We need 4,000 front heads a year for a small spring-return air cylinder. Zero is the inner face; the outer face is at 12.7 mm, toward the rod's tip.

- Two press-fit bushings, 17.35 x 4.8 mm, start at -0.375 and 7.9 mm. A 12.37 x 2.62 O-ring sits between them.
- Spring: 25.6 mm outside, 22.2 inside, seats at 10.7 mm with 56 N.
- Piston: its 21.8 mm hub stops at -0.675 mm with 732 N.
- Tube: 28.525 mm outside, 26.97 inside, reaches 5.7 mm and needs 0.3 mm of end play beyond, with a 28 x 1.2 O-ring round it.
- Radial 1/8 NPT port, for the spring side to breathe.
- Four 7.94 mm spacers end at 1 mm, on a 40.2 mm circle, 22.5° clockwise from the port seen from outside. 4-40 screws come through them to 9.35 mm.
- Four 6-32 cap screws, 45° from the port on 42.93 mm, heads below the outer face.

Limits: 60 mm across, 55 g.

Spring and bushings need the same length, so they go one round the other. A recess 26.8 mm across and 10.7 mm deep takes the spring. The boss left in its middle, 20.3 mm across, carries the bushings and stands 0.675 mm proud as the piston's stop.

One straight 17.3 mm bore holds both bushings, and the gap between them houses the rod's O-ring, which therefore needs no groove of its own.

The floor round the boss is 2 mm thick. The stop's 732 N gives 11.5 N per mm of the boss's edge; over 3.25 mm to the recess wall that bends the floor with about 56 MPa. 6061-T6 carries this and keeps the head light. It is turned from bar, the recess is cut in, and the piece is clear anodised.

A 2.4 mm passage joins the port to the recess beyond the tube's end. The body screws find about 8 mm of thread, 2.8 diameters, so they need no nuts.

CAD program (OpenSCAD, mm):

```openscad
// Front head. Inner face on z = 0; the boss points down into the tube.

$fn = 96;
eps = 0.01;

INCH = 25.4;
HEAD_D = 50.55;
HEAD_T = INCH / 2;
GAP = 12.8;                     // between the heads; the spacers set it
STROKE = 5 / 8 * INCH;
RIM_CHAMFER = 0.3;
LEAD_IN = 0.3;                  // usual chamfer of bores, seats and ends that go together
HOLES = 4;
MOUNT_CIRCLE = 42.93;           // 1.69 in
MOUNT_D = 3.9;
MOUNT_BORE_D = 6;               // the screw's head seats on its floor
MOUNT_BORE_DEPTH = 3.7;
MOUNT_CHAMFER = 0.2;
PORT_ANGLE = -90;
MOUNT_ANGLE = PORT_ANGLE + 45;
TIE_CIRCLE = 40.2;
TIE_ANGLE = PORT_ANGLE - 22.5;
SPACER_SEAT_D = 8.1;            // locate the spacers, which clock one head to the other
SPACER_SEAT_DEPTH = 1;
SCREW_D = 2.845;
PORT_Z = HEAD_T / 2;
PORT_D = 10.1;
PORT_THREAD_L = 7.9;            // of full thread: one turn past wrench tight
PORT_MOUTH_D = 11;
PORT_DRILL_D = 8.95;
PORT_DRILL_DEPTH = 9.5;         // its flat floor leaves room for the tap's lead
PASSAGE_D = 2.4;                // from the port on past the tube's end
PASSAGE_DEPTH = 12.4;
SEAT_D = 9 / 8 * INCH;
SEAL_GROOVE_D = 30.4;
SEAL_GROOVE_W = 1.6;
SEAL_LAND = 1.1;
PAD_Z = 2.6;
PISTON_T = INCH / 4;
FRONT_Z = HEAD_T + GAP;         // this head's inner face, from the rear of the cylinder's body
BOSS_D = 20.3;
BOSS_H = FRONT_Z - (PAD_Z + PISTON_T + STROKE);  // its end is the forward stop
FRONT_SHOULDER_Z = 6;
RECESS_D = 26.8;                // the spring's seat; its wall keeps the coils off the tube's bore
RECESS_Z = 10.7;
GUIDE_D = 17.3;                 // one straight bore for both bushings and the rod seal

// Copies around a bolt circle of diameter d, the first at angle a.
module on_circle(d, a) {
    for (i = [0 : HOLES - 1])
        rotate([0, 0, a + i * 360 / HOLES])
            translate([d / 2, 0, 0])
                children();
}

// The disc and its boss, with everything that is turned about the axis.
module turned_head() {
    rotate_extrude($fn = 192)
        polygon([
            // Boss that carries the bushings
            [GUIDE_D / 2 + LEAD_IN, -BOSS_H],
            [BOSS_D / 2 - LEAD_IN, -BOSS_H],
            [BOSS_D / 2, -BOSS_H + LEAD_IN],
            // Spring recess
            [BOSS_D / 2, RECESS_Z],
            [RECESS_D / 2, RECESS_Z],
            [RECESS_D / 2, FRONT_SHOULDER_Z],
            // Tube seat, and the groove of its seal
            [SEAT_D / 2, FRONT_SHOULDER_Z],
            [SEAT_D / 2, SEAL_LAND + SEAL_GROOVE_W],
            [SEAL_GROOVE_D / 2, SEAL_LAND + SEAL_GROOVE_W],
            [SEAL_GROOVE_D / 2, SEAL_LAND],
            [SEAT_D / 2, SEAL_LAND],
            [SEAT_D / 2, LEAD_IN],
            [SEAT_D / 2 + LEAD_IN, 0],
            // Rim
            [HEAD_D / 2 - RIM_CHAMFER, 0],
            [HEAD_D / 2, RIM_CHAMFER],
            [HEAD_D / 2, HEAD_T - RIM_CHAMFER],
            [HEAD_D / 2 - RIM_CHAMFER, HEAD_T],
            // Guide bore
            [GUIDE_D / 2 + LEAD_IN, HEAD_T],
            [GUIDE_D / 2, HEAD_T - LEAD_IN],
            [GUIDE_D / 2, -BOSS_H + LEAD_IN]
        ]);
}

// Mounting hole, counterbored from the outer face.
module mount_hole() {
    rotate_extrude()
        polygon([
            [0, -eps],
            [MOUNT_D / 2 + MOUNT_CHAMFER + eps, -eps],
            [MOUNT_D / 2, MOUNT_CHAMFER],
            [MOUNT_D / 2, HEAD_T - MOUNT_BORE_DEPTH],
            [MOUNT_BORE_D / 2, HEAD_T - MOUNT_BORE_DEPTH],
            [MOUNT_BORE_D / 2, HEAD_T - MOUNT_CHAMFER],
            [MOUNT_BORE_D / 2 + MOUNT_CHAMFER + eps, HEAD_T + eps],
            [0, HEAD_T + eps]
        ]);
}

// Spacer's seat, tapped through for the body screw.
module tie_hole() {
    rotate_extrude()
        polygon([
            [0, -eps],
            [SPACER_SEAT_D / 2, -eps],
            [SPACER_SEAT_D / 2, SPACER_SEAT_DEPTH],
            [SCREW_D / 2 + LEAD_IN, SPACER_SEAT_DEPTH],
            [SCREW_D / 2, SPACER_SEAT_DEPTH + LEAD_IN],
            [SCREW_D / 2, HEAD_T - LEAD_IN],
            [SCREW_D / 2 + LEAD_IN + eps, HEAD_T + eps],
            [0, HEAD_T + eps]
        ]);
}

// Port, z inward from the rim: countersink, thread, tap drill and passage.
module port() {
    rotate_extrude()
        polygon([
            [0, -eps],
            [PORT_MOUTH_D / 2 + eps, -eps],
            [PORT_D / 2, (PORT_MOUTH_D - PORT_D) / 2],
            [PORT_D / 2, PORT_THREAD_L],
            [PORT_DRILL_D / 2, PORT_THREAD_L],
            [PORT_DRILL_D / 2, PORT_DRILL_DEPTH],
            [PASSAGE_D / 2, PORT_DRILL_DEPTH],
            [PASSAGE_D / 2, PASSAGE_DEPTH],
            [0, PASSAGE_DEPTH]
        ]);
}

difference() {
    turned_head();
    on_circle(MOUNT_CIRCLE, MOUNT_ANGLE) mount_hole();
    on_circle(TIE_CIRCLE, TIE_ANGLE) tie_hole();
    rotate([0, 0, PORT_ANGLE])
        translate([HEAD_D / 2, 0, PORT_Z])
            rotate([0, -90, 0])
                port();
}
```
